On a robotic mower the blade motor's housing moves up and down through a hole in the sealed chassis. This part closes the ring-shaped gap. Datum: the motor's axis.

- Lower clamp: between the housing's flat underside, out to radius 42 mm, and a shield; six screws with 7.2 mm collars on a 70 mm circle. The shield's opening is 48 mm across.
- Upper clamp: on the chassis, outside a hole of 58 mm radius; six collars of 7.2 mm on a 130 mm circle, at the same angles as the lower six. The seat is flat out to radius 74 mm.
- Collars set each clamped gap to 1.6 mm.
- Height between the clamped flanges: 32 to 72 mm, 52 mm in the middle.
- The housing inside has a radius of up to 43 mm.
- It must follow with little force; the lift drive is rated at 200 N.
- Hose water, wet grass and sunlight from below: IP45.
- 10,000 a year.

A sliding seal on a drafted plastic housing would leak and collect grass, so the gap is closed by a folding wall. EPDM stands water and weather, and is pressed in a mould round a core from which the part is stripped.

Seven slanted legs swing between inner radii of 46 and 55 mm. At mid-height they clear the 43 mm housing inside and the 58 mm hole outside. Laid end to end the legs measure about 81 mm, so at 72 mm the wall is still slack. At 32 mm the folds have not closed. The wall is about 1.3 mm thick, which keeps the folding force low.

Both flanges are 2 mm thick only in a narrow band beside the screws, and 1.4 mm beyond it. In a 1.6 mm gap just the band is squeezed, by a fifth, so the clamping force goes where the seal is needed. Holes of 7.4 mm let the collars through.

The part in build123d (millimetres):

```python
"""Bellows, drawn at mid-height about the motor's axis; z = 0 lies 28 mm under the housing's flat underside."""

import functools
import math
from build123d import *

DRAFT = 0.6  # ribs, bosses and pockets
CLEAR = 4.8
GASKET, GASKET_SET = 2, 1.6  # free, and as the screws squeeze it
CUT_X = 190
CUT_HEIGHT = 40
SHIELD_PCD = 70
SHIELD_EYE = 48
CUP_Z = 28
WELL_R = 74
WELL_TOP = 120
WELL_PCD = 130
WELL_SCREWS = 6
BELLOWS_R, BELLOWS_FOLDS, BELLOWS_WALL = (46, 55), 3, 1.5
BELLOWS_BANDS, BELLOWS_WEB = (39.2, 61), 1.4  # its flanges are squeezed only in a narrow band beside the screws, and thinner beyond


def grown(height, draft):
    return abs(height) * math.tan(math.radians(draft))


def peg(d, root, tip, draft=DRAFT):
    """A round boss, or a core pin, along z: d across at its tip, and wider toward its root."""
    place = Plane((0, 0, root), x_dir=(1, 0, 0), z_dir=(0, 0, tip - root))
    if not draft:
        return Solid.make_cylinder(d / 2, abs(tip - root), place)
    return Solid.make_cone(d / 2 + grown(tip - root, draft), d / 2, abs(tip - root), place)


def rod(d, start, end):
    return peg(d, start, end, 0)


def polar(radius, count, start=0):
    return [(radius * math.cos(a), radius * math.sin(a)) for a in (math.radians(start + 360 * k / count) for k in range(count))]


WELL_HOLES = [(CUT_X + x, y) for x, y in polar(WELL_PCD / 2, WELL_SCREWS, 30)]


def shifted(points, by):
    return [(x + by[0], y + by[1]) for x, y in points]


SHIELD_TOP = CUP_Z - GASKET_SET
SHIELD_HOLES = polar(SHIELD_PCD / 2, 6, 30)


def on_cup(points):
    return shifted(points, (-CUT_X, 0))


def bellows_lines():
    """The inner and the outer line of the bellows' wall, from its foot to its top."""
    low, high, steps = SHIELD_TOP + GASKET - 0.2, WELL_TOP - CUT_HEIGHT - 0.2, 2 * BELLOWS_FOLDS + 1
    inner = [(BELLOWS_R[k % 2], low + (high - low) * k / steps) for k in range(steps)] + [(BELLOWS_R[1] - 1, high)]
    return inner, [(r + BELLOWS_WALL * math.sqrt(2), z) for r, z in inner]


@functools.cache
def make_bellows():
    inner, outer = bellows_lines()
    (_, low), (top_r, high), foot_r, rim = inner[0], inner[-1], SHIELD_EYE / 2 + 2, WELL_R - 2
    foot_band, top_band = BELLOWS_BANDS
    with BuildPart() as bellows:
        with BuildSketch(Plane.XZ):
            Polygon((foot_r, low - BELLOWS_WEB), (foot_band - 0.3, low - BELLOWS_WEB), (foot_band, low - GASKET), (outer[0][0], low - GASKET), *outer,
                    (rim, high), (rim, high + BELLOWS_WEB),
                    (top_band + 0.3, high + BELLOWS_WEB), (top_band, high + GASKET), (top_r, high + GASKET), *reversed(inner), (foot_r, low),
                    align=None)
        revolve(axis=Axis.Z)
        for spots, z in ((SHIELD_HOLES, low - GASKET), (on_cup(WELL_HOLES), high)):
            with Locations(*spots):
                add(rod(CLEAR + 2.6, z, z + GASKET), mode=Mode.SUBTRACT)
    return bellows.part


result = make_bellows()
```
